Background: the middle tube of a telescopic lifting column is moved by a ball nut. This piece closes the tube's foot and ties the nut to it. Datum: tube axis; y points to the column's back.

- Tube: 146 mm square with 15 mm bevels; M5 threads at (±61.5, ±61.5); 4 mm dowels at ±(67.2, 55.8), whose distance scatters by 0.1 mm.
- Nut: pilot 31.96 mm at (-29.5, 0), flange on top, four M4 screws on a 49 mm circle at 45°.
- A motor of 54 mm, centred at (30, 0), passes through when the tube is down. It is adjustable by 1 mm outward to tighten its belt, and by 3 mm inward to free it. Its top is 84 mm above the plate's underside at the lowest position.
- M8 cap screws at (±51, ±51) in the stage above are tightened from below through this piece.
- Inductive switches, rated for steel, look at its back edge from y = 75.5.
- Force between nut and tube: the tube's weight, and up to 0.8 kN if its guides stick. 300 a year.

The switches settle the material: steel is sensed at 2.5 mm, aluminium is not. S235 is laser-cut to the tube's outline, faced on both sides so that the nut stands square, bored, drilled and zinc plated.

Eight millimetres give the M4 threads two diameters of depth. The weakest section runs through both large holes, where 57 mm of width remain. Between the front and rear screws, 0.8 kN at the nut bends it with about 25 N m, which is 40 MPa on average; S235 yields at 235 MPa.

The bore is 32 mm and centres the nut. The motor's hole is 57 mm, which leaves 0.5 mm at the outer end of its adjustment. At the inner end the motor would strike the plate by 1.5 mm, so the belt must be changed with the plate at least 90 mm above its lowest position, clear of the motor. Fifteen millimetres of web remain between the two. Holes of 14 mm pass the 13 mm heads of the M8 screws above.

Two tight dowel holes would fight over the scatter in their distance. One is therefore reamed, and the other is a slot 4.02 mm wide that points at it with 0.5 mm of room each way. It stops rotation only.

The part in build123d (millimetres):

```python
"""Middle plate. The floor of the middle or upper tube; the motor passes through it."""

from dataclasses import dataclass
from math import cos, radians, sin
from build123d import *

SLIDE = 0.02  # of a dowel across its slot
DOWEL_FLOAT = 0.5  # the second dowel of a pair has this much room each way along its slot
PITCH = {2.5: 0.45, 3: 0.5, 4: 0.7, 5: 0.8, 6: 1, 8: 1.25, 10: 1.5}
CLEAR = {2.5: 2.9, 3: 3.4, 4: 4.5, 5: 5.5, 6: 6.6, 8: 9, 10: 11}
TUBE_WIDTHS, TUBE_BEVELS = (163, 146, 129), (6.5, 15, 15)
TUBE_PORTS = (72, 61.5, 51)
TUBE_SCREWS = (8, 5, 8)
STAGE_PLATE, STAGE_FLOAT, STAGE_ACCESS = 8, 1, 14  # the upper plate's screws have this much room each way, and pass holes of this size in the middle plate
STAGE_DOWEL, STAGE_DOWEL_OFFSET = (4, 16), 8  # from a corner screw of the middle tube, along its bevel
SPINDLE_X = -29.5
MOTOR_X = 30
MOTOR_D = 54
NUT_PCD = 49


def polar(r, angle):
    return r * cos(radians(angle)), r * sin(radians(angle))


def circle_of(pcd, count, start=0):
    return [polar(pcd / 2, start + k * 360 / count) for k in range(count)]


def square_of(half):
    return [(x, y) for x in (-half, half) for y in (-half, half)]


def frame(origin, z, x=None):
    return Location(Plane(origin, x_dir=x, z_dir=z))


DOWN = (0, 0, -1)


@dataclass(frozen=True)
class Bore:
    """A hole from its mouth inward. kind: drilled, reamed or flat (a seat with a flat floor)."""

    at: tuple
    along: tuple
    d: float
    depth: float
    kind: str = "drilled"
    sink: float = 0
    tap: float = 0
    pitch: float = 0
    thread: float = 0
    through: bool = False


def tapped(at, along, m, thread, pitch=None, through=False):
    pitch = pitch or PITCH[m]
    return Bore(tuple(at), tuple(along), round((m - pitch) * 20) / 20, thread + (0 if through else 2 * pitch), tap=m, pitch=pitch, thread=thread, through=through)


def drills(holes):
    """The solids that the holes take away."""
    solids = []
    for h in holes:
        r = h.d / 2
        steps = [(h.tap / 2, -0.2), (h.tap / 2, h.thread), (r, h.thread)] if h.tap else [(h.sink / 2 + 0.2, -0.2), (r, h.sink / 2 - r)] if h.sink else [(r, -0.2)]
        points = [(0, -0.2), *steps[:2], (0, h.depth)] if h.tap and h.through else [(0, -0.2), *steps, (r, h.depth), (0, h.depth)]
        solids.append(frame(h.at, h.along) * Solid.revolve(section(points), 360, Axis.Z))
    return solids


def dowel_slot(place, d):
    """Centres of the ends, and width, of the slot for a pair's second dowel. It points through the piece's axis at the first."""
    centre = Vector(*place)
    return *(centre + centre.normalized() * side * DOWEL_FLOAT for side in (-1, 1)), d + SLIDE


def long_hole(a, b, width, depth):
    with BuildPart() as hole:
        with BuildSketch():
            SlotCenterPoint((a + b) / 2, b, width)
        extrude(amount=depth)
    return hole.part


def section(profile):
    """Half the section of a round piece, from its corners (radius, z)."""
    return Face(Wire.make_polygon([(r, 0, z) for r, z in profile]))


def bevelled(width, bevel):
    a, b = width / 2, width / 2 - bevel
    return [(a, -b), (a, b), (b, a), (-b, a), (-a, b), (-a, -b), (-b, -a), (b, -a)]


STAGE_DOWELS = [tuple(side * (TUBE_PORTS[1] + v) for v in polar(STAGE_DOWEL_OFFSET, -45)) for side in (-1, 1)]
NUT_SCREWS = [(SPINDLE_X + x, y) for x, y in circle_of(NUT_PCD, 4, 45)]
NUT_BODY = (32, 38)
STAGE_SLOT = dowel_slot(STAGE_DOWELS[1], STAGE_DOWEL[0])


def stage_plate_holes(stage):
    """The middle plate is dowelled to its tube by a hole and a slot; the upper one floats on its screws until the spindle has centred it."""
    plain = lambda places, d, kind="drilled": [Bore((*p, STAGE_PLATE), DOWN, d, STAGE_PLATE, kind, through=True) for p in places]
    nut, middle, upper = [tapped((*p, STAGE_PLATE), DOWN, 4, STAGE_PLATE, through=True) for p in NUT_SCREWS], *map(square_of, TUBE_PORTS[1:])
    if stage == 2:
        return nut + plain(upper, TUBE_SCREWS[2] + 2 * STAGE_FLOAT)
    return nut + plain(middle, CLEAR[TUBE_SCREWS[1]]) + plain(upper, STAGE_ACCESS) + plain(STAGE_DOWELS[:1], STAGE_DOWEL[0], "reamed")


def stage_plate_blank(stage, stock=0.0):
    """Stock lies on both faces and in the bore that centres the ball nut."""
    with BuildPart() as blank:
        with BuildSketch(Plane.XY.offset(-stock)):
            Polygon(*bevelled(TUBE_WIDTHS[stage], TUBE_BEVELS[stage]), align=None)
            with Locations((SPINDLE_X, 0)):
                Circle(NUT_BODY[stage - 1] / 2 - stock, mode=Mode.SUBTRACT)
            with Locations((MOTOR_X, 0)):
                Circle(MOTOR_D / 2 + 1.5, mode=Mode.SUBTRACT)
        extrude(amount=STAGE_PLATE + 2 * stock)
    return blank.part


stage = 1

with BuildPart() as plate:
    add(stage_plate_blank(stage))
    add(drills(stage_plate_holes(stage)), mode=Mode.SUBTRACT)
    if stage == 1:
        add(long_hole(*STAGE_SLOT, STAGE_PLATE), mode=Mode.SUBTRACT)

result = plate.part
```
